In a vacuum dock, dust rises through an upright tube of 36 mm outside and 32 mm inside diameter, and this part must turn it into a disposable bag and hold that bag by its collar. With the tube's axis and top end as datum, the collar is a card 75 mm wide and 2.1 thick with a 30 mm hole centred 22 mm up; it slides in from above, its lower edge stops 10 mm below the datum, and its near face stands 27.8 mm ahead of the axis, against a 3 mm foam ring of 39 mm that is squeezed to 1.8. The well round it leaves 65 mm to each side, 22 behind and 58 above; a clogged bag at 0.2 bar pushes up to 20 N upward along the tube and 24 N on the collar, the part must pull off by hand to clear a blockage, and the yearly need is 50,000.

An elbow with two rails does both jobs in one ABS moulding. It draws along the tube's axis, and one slide forms the inlet to the bag.

The lower socket is 36.16 mm wide at its mouth and about 35.9 after 12 mm. It slips on easily and wedges over its last few millimetres, so it needs no screw and still pulls off. Whether that grip resists 20 N after many removals is to be tested.

The outlet is 28.2 mm across, a little smaller than the card's hole, so dust doesn't strike the card's edge. A flat face round it carries the foam ring.

The rails leave a slot that is 3.9 mm deep at the hole's middle: 2.1 for the card and 1.8 for the squeezed foam. For the draw, the lips and the flat face each lean 0.6° away from the other, so the slot is only 3.25 deep at its foot, below the ring. With 3.95 at the foot it would be 4.6 deep at the hole's middle and leave the foam 2.5 there, and 2.95 at the ring's top, where it would hardly touch and dusty air could pass the bag. The card leans with the lips, and its near face, at the hole's middle, is 27.8 mm ahead of the axis. The foam is squeezed to 1.4 at the ring's foot and to 2.25 at its top, which is still a quarter off its thickness. The rails' front lips overlap the card by 4.5 mm a side and take the 24 N. A bar across the bottom stops the card at its height.

The model, in CadQuery:

```python
"""Bag holder. An elbow that is pushed onto the riser's top by a taper seat and pulls off for service, with rails into which the bag's card collar slides.
The riser is the upright tube: its axis is at x = 100, y = 192, and its top at z = 452. The bag lies toward -y."""

from math import radians, tan
import cadquery as cq

DRAFT = 0.6
WALL = 2
SIDES = (1, -1)                                         # one rail toward +x, one toward -x
RISER = (100, 192)
RISER_D = 36
RISER_TOP = 452


def block(x0, x1, y0, y1, z0, z1, draft=DRAFT):
    """A rectangle extruded from z0 to z1, narrowing by the draft as it goes."""
    outline = cq.Workplane("XY", origin=((x0 + x1) / 2, (y0 + y1) / 2, z0)).rect(x1 - x0, y1 - y0)
    return outline.extrude(z1 - z0, taper=draft) if draft else outline.extrude(z1 - z0)


def box(x0, x1, y0, y1, z0, z1):
    return block(x0, x1, y0, y1, z0, z1, 0)


def post(start, direction, height, d, draft):
    """A round post, d across at its start."""
    start, direction = cq.Vector(*start), cq.Vector(*direction)
    if draft:
        solid = cq.Solid.makeCone(d / 2, d / 2 - height * tan(radians(draft)), height, start, direction)
    else:
        solid = cq.Solid.makeCylinder(d / 2, height, start, direction)
    return cq.Workplane(obj=solid)


def peg(x, y, z0, z1, d, draft=DRAFT):
    return post((x, y, z0), (0, 0, 1), z1 - z0, d, draft)


def rod_y(x, z, y0, y1, d, draft=0):
    return post((x, y0, z), (0, 1, 0), y1 - y0, d, draft)


COLLAR_Y = RISER[1] - 26
BAG_INLET_Z = RISER_TOP + 22


def bag_inlet():
    return rod_y(RISER[0], BAG_INLET_Z, COLLAR_Y - 1, RISER[1] - 6, 28.2, DRAFT)


x, y = RISER
low, top = RISER_TOP - 12, BAG_INLET_Z + 20
seat, lip = COLLAR_Y - 0.35, COLLAR_Y - 3.6             # flat face and lips at their foot; they lean apart, and squeeze the foam to 1.8 at the hole's middle

holder = (
    peg(x, y, low, top, RISER_D + 4.4)
    .union(rod_y(x, BAG_INLET_Z, COLLAR_Y + 1, y, 32))
    .union(block(x - 40, x + 40, seat, COLLAR_Y + 2.7, low, top))
)
for way in SIDES:
    holder = holder.union(block(x + way * 37.5 - 4.5, x + way * 37.5 + 4.5, COLLAR_Y - 6.4, COLLAR_Y + 1, low, low + 42))
holder = (
    holder
    .union(box(x - 40, x + 40, COLLAR_Y - 6.4, COLLAR_Y + 1, low, low + WALL))
    .union(block(x - 16.6, x + 16.6, COLLAR_Y + 1, y, low, BAG_INLET_Z))
)

# hollow between the collar plate and the riser socket, below the inlet
hollow = (
    block(x - 14.5, x + 14.5, COLLAR_Y + 2.7, y, low, BAG_INLET_Z)
    .cut(peg(x, y, low, top, RISER_D + 4.4, -DRAFT))
    .cut(rod_y(x, BAG_INLET_Z, COLLAR_Y, y, 32.2))
)

# slot for the card collar, drawn at its wide top and narrowing downward
spread = (43 - WALL) * tan(radians(DRAFT))
slot = block(x - 38 - spread, x + 38 + spread, lip - spread, seat + spread, low + 43, low + WALL)

result = (
    holder
    .cut(hollow)
    .cut(slot)
    .cut(peg(x, y, low, RISER_TOP, RISER_D + 0.16))
    .cut(peg(x, y, RISER_TOP, top - WALL, RISER_D - 1.4))
    .cut(bag_inlet())
)
```
